A push button on the side of a cutter's tool housing locks the spindle. This part keeps the button and its guide bush from falling out.

Datum: the button's axis and the housing's flat side face.

- The button is 8 mm across, stands 6.5 mm out of the face and moves in by 3 mm. It must slide freely.
- Its collar, 8.92 mm across, lies flush with the face and is pushed outwards by a spring of about 5 N.
- The bush's flange, 12.5 mm across, is flush with the face too.
- There are two M3 threads in the face, 9 mm in front of and behind the axis, for button-head screws 5.7 mm across.
- From 4 mm above the axis upwards, a sliding bracket's edge can come within 12.5 mm behind the axis.
- Fingers touch it daily. Yearly need: 400.

Only a narrow ledge holds the button in: the collar is 8.92 mm across and the button 8 mm. A hole of 8.3 mm splits that difference, with 0.15 mm of clearance round the button and 0.3 mm of overlap on the collar. Steel keeps such a thin edge under daily use, so the plate is laser-cut from 1.5 mm DC01, tumbled to take off the burr and blackened.

The outline is a plain 25 mm disc. It covers the bush's flange and both screw heads, which reach 11.9 mm from the axis. At 4 mm above the axis it extends 11.8 mm back, so the sliding bracket still passes.

Two 3.4 mm holes, 18 mm apart, take the screws. Five newtons ask nothing of them. But they let the plate shift by 0.2 mm, more than the 0.15 mm round the button, so it could be tightened against the button and make it drag. A strip of 0.1 mm shim wrapped round the button centres the plate while the screws are tightened, and is then pulled out. With 1.5 mm of plate, 5 mm of button stands out at rest, and 2 mm when pressed.

The part in build123d (millimetres):

```python
"""Lock plate."""

from build123d import *

CLEAR = {3: 3.4, 4: 4.5, 5: 5.5}
BUTTON_D = 8
LOCK_PLATE_D = 25
LOCK_PLATE_T = 1.5
LOCK_SCREW_Y = 9
LOCK_PLATE_HOLE = BUTTON_D + 0.3


def lock_plate_outline():
    with BuildSketch() as sketch:
        Circle(LOCK_PLATE_D / 2)
        Circle(LOCK_PLATE_HOLE / 2, mode=Mode.SUBTRACT)
        with GridLocations(0, 2 * LOCK_SCREW_Y, 1, 2):
            Circle(CLEAR[3] / 2, mode=Mode.SUBTRACT)
    return sketch.sketch


with BuildPart() as part:
    extrude(lock_plate_outline(), LOCK_PLATE_T)

result = part.part
```
